- One sheet of a servo motor's stator core, 60 mm long in all. At 120 sheets a motor, 6 million a year.
- Datum: the motor's axis.
- Inside: a rotor 34.5 mm across turns at up to 5000 rpm; the flux alternates at up to 333 Hz.
- Outside: an aluminium frame, bore 76 JS7, shrunk on. Hot, it nearly lets go. It has a 3 mm slit at 60.8°, which opens at radius 38.7 mm into a 4.5 mm channel.
- Twelve coils, one a tooth, 0.425 mm wire, laid by a needle through the slot mouths. Slot liners are 0.25 mm thick.
- Each tooth carries 0.43 mWb.
- End insulators have three 2 mm pegs at radius 35.3 mm: 90°, 210° and 330°.
- Peak torque on the core: 7.16 N m.
- Epoxy resin, cast round the coils once the frame is on, fills the slots and bonds the core to the frame.

Six million sheets a year call for a progressive die, and flux at 333 Hz for thin silicon steel: M400-50A, 0.5 mm.

The 35.5 mm bore leaves 0.5 mm of air round the rotor. Teeth are 5 mm wide: 0.43 mWb over 5 × 60 mm is 1.43 T, or about 1.5 T in the iron itself. Their sides are parallel, so the flux density stays even along the tooth and the slot widens outward for copper. The 2 mm mouths let the needle lay the wire. The yoke is 5 mm deep behind the middle of a slot and about 4.7 mm at the slot's corners, which is enough because a tooth's flux divides there.

Outside, the sheet is 76.08 ± 0.045 mm, tight in the frame at every size. A tab 2.8 mm wide reaches radius 39 mm through the frame's slit, and, with the resin, holds the torque once heat has loosened the fit. Three 2.3 mm holes take the pegs. They lie behind teeth, where the flux parts to both sides.

CAD program (FreeCAD, mm):

```python
"""Stator lamination."""

import math

import FreeCAD as App
import Part
from FreeCAD import Vector

TIE = (19.7, 35.2)
SLOTS = 12
SHEET = 0.5
STATOR_D = 76
STATOR_SHRINK = 0.08  # at full heat the frame nearly lets go; the key tabs and the resin then carry the torque
STATOR_BORE = 35.5
TOOTH_W = 5
SLOT_TOP = 19.4
SLOT_FLOOR = 33
SLOT_NECK = (18.6, 2)  # radius, width
SLOT_R = 1
KEY_TAB = (39, 2.8)  # radius, width; it lies in the slit of a screw channel
KEY_ANGLE = math.degrees(math.atan2(TIE[1], TIE[0]))
PEG_R = 35.3
PEG_ANGLE = 90  # of the first of three
PEG_HOLE = 2.3

ORIGIN = Vector(0, 0, 0)
AXIS = Vector(0, 0, 1)


def slope(degrees):
    return math.tan(math.radians(degrees))


def slot_flank(u):
    """Half the width of a slot, u from the axis."""
    return u * slope(180 / SLOTS) - TOOTH_W / 2 / math.cos(math.pi / SLOTS)


def make_slot():
    neck, mouth = SLOT_NECK[0], SLOT_NECK[1] / 2
    half = [(STATOR_BORE / 2 - 1, mouth), (neck, mouth), (SLOT_TOP, slot_flank(SLOT_TOP)), (SLOT_FLOOR, slot_flank(SLOT_FLOOR))]
    points = [Vector(u, -v, 0) for u, v in half] + [Vector(u, v, 0) for u, v in half[::-1]]
    slot = Part.Face(Part.makePolygon(points + points[:1])).extrude(Vector(0, 0, SHEET))
    # The two upright edges at the slot's floor
    corners = [
        e for e in slot.Edges
        if abs(e.CenterOfMass.x - SLOT_FLOOR) < 0.01 and abs(e.CenterOfMass.z - SHEET / 2) < 0.01
    ]
    return slot.makeFillet(SLOT_R, corners)


def make_lamination():
    # Each sheet is one ring, not twelve segments, and the coils are needle-wound
    disc = Part.makeCylinder((STATOR_D + STATOR_SHRINK) / 2, SHEET)
    tab = Part.makeBox(KEY_TAB[0], KEY_TAB[1], SHEET, Vector(0, -KEY_TAB[1] / 2, 0))
    sheet = disc.fuse(tab).removeSplitter().rotated(ORIGIN, AXIS, KEY_ANGLE)

    bore = Part.makeCylinder(STATOR_BORE / 2, SHEET)
    slot = make_slot()
    slots = [slot.rotated(ORIGIN, AXIS, (i + 0.5) * 360 / SLOTS) for i in range(SLOTS)]
    peg = Part.makeCylinder(PEG_HOLE / 2, SHEET, Vector(PEG_R, 0, 0))
    pegs = [peg.rotated(ORIGIN, AXIS, PEG_ANGLE + i * 120) for i in range(3)]
    return sheet.cut([bore] + slots + pegs).removeSplitter()


result = make_lamination()
Part.show(result)
```
